Four long bolts hold a small motor together from end to end. Distances are from its mounting face.

- The head bears on a cast aluminium lug at 93.9 mm, round a 2.7 mm hole, in a notch 5.4 mm wide. It may be 2.1 mm high and must turn with a key from behind.
- The thread goes into an aluminium plate that ends at 7.5 mm and is tapped M2.5 × 0.45 right through.
- The customer's mounting screws use the same threads from the front, 4.5 mm deep, and must never meet the bolt.
- The parts between may come out 0.25 mm short or long.
- Each bolt must keep a 700 N clamp while sealant in the joints settles.
- The heads are exposed to splash water.
- 20,000 a year.

The two sets of screws meet in one thread, so the length is the critical size. At 89 mm under the head, the tip ends at 4.9 mm, 0.4 mm behind the customer's screws. A 0.25 mm short motor leaves 0.15 mm, and the tightened bolt's stretch takes 0.08 mm of that. The last 0.07 mm is less than a bolt's usual length tolerance, so the length must be held to 89 +0/−0.2 mm. The price is that the bolt reaches only 2.6 mm into the plate.

The shank is 2.21 mm, the wire size from which an M2.5 thread is rolled, so nothing is cut away. At 700 N the thread, with its 3.39 mm² of stress area, carries 206 MPa, and the bolt stretches about 0.08 mm. That stretch keeps the clamp when the joints settle a little. The thread is 6 mm long.

The head is 4 mm across, which gives it 6.8 mm² to bear on round the hole, and 2 mm high to stay within the notch. A 2 mm hexagon socket, 1.2 mm deep, needs no room beside it.

Stainless 304 stands the splash water once passivated. Soft, it yields at about 205 MPa, which the thread reaches even before the twist of tightening, so the wire must be drawn hard enough for class A2-70, which yields at 450 MPa. At 20,000 a year head and socket are formed cold in two blows.

The part in build123d (millimetres):

```python
"""Tie bolt. A socket-head through bolt; z = 0 under the head."""

from build123d import *

MOUNT_D = 2.5
MOUNT_DEPTH = 4.5
COVER_FRONT = 92.8
LEAD_IN = 0.3
LUG_T = 1.1  # the thinnest wall of a die casting
BOLT_HEAD_D, BOLT_HEAD_HIGH, BOLT_EDGE = 4, 2, 0.2
BOLT_KEY, BOLT_KEY_DEEP, BOLT_PITCH, BOLT_THREAD = 2, 1.2, 0.45, 6
BOLT_TIP_ROOM = 0.4  # leaves the machine's screws their full depth on a short stack
BOLT_SEAT = COVER_FRONT + LUG_T
BOLT_LONG = BOLT_SEAT - MOUNT_DEPTH - BOLT_TIP_ROOM
BOLT_SHANK_D = MOUNT_D - 0.65 * BOLT_PITCH


def turned(outline):
    """A solid of revolution about z from its (radius, z) outline."""
    with BuildPart() as part:
        with BuildSketch(Plane.XZ):
            Polygon(*outline, align=None)
        revolve(axis=Axis.Z)
    return part.part


def hex_socket(across, deep):
    with BuildPart() as socket:
        with BuildSketch():
            RegularPolygon(across / 2, 6, major_radius=False)
        extrude(amount=-deep)
    return socket.part


r, head, shank = MOUNT_D / 2, BOLT_HEAD_D / 2, BOLT_SHANK_D / 2
with BuildPart() as bolt:
    add(turned([(0, -BOLT_LONG), (r - LEAD_IN, -BOLT_LONG), (r, LEAD_IN - BOLT_LONG), (r, BOLT_THREAD - BOLT_LONG), (shank, BOLT_THREAD - BOLT_LONG),
                (shank, 0), (head, 0), (head, BOLT_HEAD_HIGH - BOLT_EDGE), (head - BOLT_EDGE, BOLT_HEAD_HIGH), (0, BOLT_HEAD_HIGH)]))
    with Locations((0, 0, BOLT_HEAD_HIGH)):
        add(hex_socket(BOLT_KEY, BOLT_KEY_DEEP), mode=Mode.SUBTRACT)

result = bolt.part
```
